Three legs on each side of a toy swivel on upright trunnions. The gearbox holds the inner half of each trunnion; this rail holds the outer half. The same piece serves above the legs and, turned over, below: 400,000 a year.

Origin: the middle leg's swivel axis, at mid-height of the hips. The trunnions are 3.4 mm across, at 0 and ±17.42 mm along, and reach from 4.5 to 6.6 mm up. Screw bosses for 2.3 mm screws with 4.4 mm heads stand at ±10.2 mm along and 7.0 mm up, with faces 3.5 mm inboard. The gearbox's shelf, 4.4 to 6.8 mm up, reaches out to the swivel axes, but for a notch 7.6 mm wide at each boss.

The body's wall is 3.2 mm outboard. Under the lower rail a wheel, 24 mm across, comes as near as 8 mm from the origin's height. It spans ±5.4 mm along at 9.3 mm and ±7.5 mm at 10.6 mm; its outer face is 1.5 mm inboard. A snatched leg pushes one trunnion 47 N outward or 76 N lengthwise; legs swivel at 1.5 Hz.

Acetal, because the trunnions swivel in it all the time the toy drives. The seats are half-round, 3.56 mm across, and the injection mould parts on their axis.

Only 3.2 mm is free outboard, so the lip is 2.8 mm deep and the stiffness comes from a back beyond the trunnions' ends. At the screws and ends the back reaches 3.5 mm inboard. In the middle it stops at 0.9 mm, which clears the wheel by 0.6 mm.

That middle section is the weakest. Between the screws, 20.4 mm apart, 47 N bends it with 47 x 20.4 / 4 = 240 N mm, and its 5.4 mm³ see 44 MPa, about two thirds of acetal's yield. An end trunnion stands 7.2 mm beyond its screw: 47 x 7.2 = 338 N mm, on the 9.7 mm³ or so that the screw's well leaves, make about 35 MPa. Lengthwise pulls run along the rail to its screws.

The screw heads sit in wells that open toward the hips.

The model, in build123d:

```python
"""Hip rail. A lip with the outer halves of three trunnion seats, on a deep back.

x runs along the rail, y up and z outboard; the middle leg's swivel axis is at x = 0, z = 29.5, and the hips' mid-height at y = 0.
"""

import math
from build123d import *

WALL = 1.4
DRAFT = 1.0
FINE_DRAFT = 0.6  # ribs, bosses and deep pockets
SCREW_HOLE = 2.5
WELL = 5.0
SPLIT_Z = 32
MODULE = 0.5
MESH_PLAY = 0.05
CRANK = (20, -0.3)
IDLER = (10, 0.3)


def centres(a, b):
    return MODULE * (a[0] + b[0]) / 2 + MESH_PLAY


CRANKS_AT = [(2 * k * centres(CRANK, IDLER), SPLIT_Z) for k in (-1, 0, 1)]
HIP_X, SPLAY, SWEEP_ARM, LIFT_ARM, THROW = 29.5, 17, 8, 21.5, 1.45
LIFT_PIN = LIFT_ARM - SWEEP_ARM
LIFT = math.degrees(math.asin(THROW / LIFT_ARM))
HIP_PITCH = CRANKS_AT[2][0] + (LIFT_ARM * math.cos(math.radians(LIFT)) - LIFT_PIN) * math.sin(math.radians(SPLAY))
TRUNNION, SHELF = 3.4, (4.5, 6.7)
RAIL_L, RAIL_T, RAIL_BACK, RAIL_WAIST_X = 42, 2.8, (6.9, 9.3), 28.6  # its back is shallow where it passes the wheel
RAIL_SCREW, RAIL_TOWER, RAIL_FOOT_X = (10.2, 7), 3.6, 26


def lean(height, angle=DRAFT):
    return abs(height) * math.tan(math.radians(angle))


def rect(x0, x1, y0, y1):
    return [(x0, y0), (x1, y0), (x1, y1), (x0, y1)]


def inset(outline, distance):
    """The outline offset inward, with mitred corners."""
    sides = [Vector(b[0] - a[0], b[1] - a[1]) for a, b in zip(outline, outline[1:] + outline[:1])]
    hand = math.copysign(1, sum(p[0] * side.Y - p[1] * side.X for p, side in zip(outline, sides)))
    normals = [Vector(-side.Y, side.X).normalized() * hand for side in sides]
    moves = [(a + b) * distance / (1 + a.dot(b)) for a, b in zip(normals[-1:] + normals, normals)]
    return [(x + move.X, y + move.Y, *mark) for (x, y, *mark), move in zip(outline, moves)]


def facets(rings, curved=()):
    """A ruled loft through rings of points in space, with true planes where it can; curved: the places in a ring that lie on curves."""
    count = len(rings[0])
    corners = [k for k in range(count) if k not in curved]
    runs = [[k % count for k in range(a, b + 1)] for a, b in zip(corners, corners[1:] + [corners[0] + count])]
    rings = [[Vector(p) for p in ring] for ring in rings]
    rims = [[Edge.make_spline([ring[k] for k in run], parameters=list(range(len(run)))) if len(run) > 2 else Edge.make_line(ring[run[0]], ring[run[1]]) for run in runs] for ring in rings]
    faces = [Face(Wire(rims[0])), Face(Wire(rims[-1]))]
    for lower, upper in zip(rims, rims[1:]):
        for run, low, up in zip(runs, lower, upper):
            a, b, c, d = low @ 0, low @ 1, up @ 1, up @ 0
            flat = len(run) == 2 and abs((c - a).cross(d - b).normalized().dot(b - a)) < 1e-7
            faces.append(Face(Wire.make_polygon([a, b, c, d])) if flat else Face.make_surface_from_curves(low, up))
    return Solid(Shell(faces))


def tiers(levels, plane=Plane.XY):
    """A loft through (height, outline) levels."""
    return facets([[plane.from_local_coords((x, y, z)) for x, y, *_ in outline] for z, outline in levels], [k for k, p in enumerate(levels[0][1]) if len(p) > 2])


def pad(outline, z0, z1, draft=DRAFT, plane=Plane.XY):
    """The outline at z0, extruded to z1 with draft."""
    return tiers([(z0, outline), (z1, inset(outline, lean(z1 - z0, draft)))], plane)


def post(at, d, z0, z1, draft=FINE_DRAFT, plane=Plane.XY):
    """A boss or core pin from z0 to its free end at z1, where it is d across."""
    base = Plane(plane.from_local_coords((at[0], at[1], z0)), plane.x_dir, plane.z_dir * math.copysign(1, z1 - z0))
    return Solid.make_cone(d / 2 + lean(z1 - z0, draft), d / 2, abs(z1 - z0), base) if draft else Solid.make_cylinder(d / 2, abs(z1 - z0), base)


def bore(at, d, z0, z1, plane=Plane.XY):
    return post(at, d, z0, z1, 0, plane)


def pair(solid, about=Plane.YZ):
    return [solid, solid.mirror(about)]


def cut(*tools):
    add(list(tools), mode=Mode.SUBTRACT)


def trunnion_seats(y0, y1):
    return [Solid.make_cylinder(TRUNNION / 2 + 0.08, y1 - y0, Plane((k * HIP_PITCH, y0, HIP_X), z_dir=(0, 1, 0))) for k in (-1, 0, 1)]


def rail_wells(wall=0.0):
    """Seats of the screws, open toward the hips."""
    (y, z), r = RAIL_SCREW, WELL / 2 - 0.05 + wall
    outline = [(y - r, z - 4), (y + r, z - 4), (y + r, z + 0.42 * r), (y + 0.42 * r, z + r), (y - 0.42 * r, z + r), (y - r, z + 0.42 * r)]
    return pair(pad(outline, HIP_X + RAIL_T + 1, RAIL_FOOT_X + WALL - wall, FINE_DRAFT))


(y, z), r, end, top = RAIL_SCREW, RAIL_TOWER, RAIL_L / 2, HIP_X + RAIL_T
tower = [(y - r, SHELF[0]), (y + r, SHELF[0]), (y + r, z + 0.42 * r), (y + 0.42 * r, z + r), (y - 0.42 * r, z + r), (y - r, z + 0.42 * r)]
with BuildPart() as rail:
    add([pad(rect(-end, end, SHELF[0], RAIL_BACK[1]), HIP_X, top), pad(rect(-end, end, *RAIL_BACK), HIP_X, RAIL_WAIST_X)])
    add(pair(pad(rect(y, end, *RAIL_BACK), HIP_X, RAIL_FOOT_X)) + pair(pad(tower, HIP_X, RAIL_FOOT_X)) + pair(pad(tower, HIP_X, top)))
    cut(*trunnion_seats(0, RAIL_BACK[0]), *rail_wells(), *pair(bore(RAIL_SCREW, SCREW_HOLE, RAIL_FOOT_X, HIP_X)))

result = rail.part
```
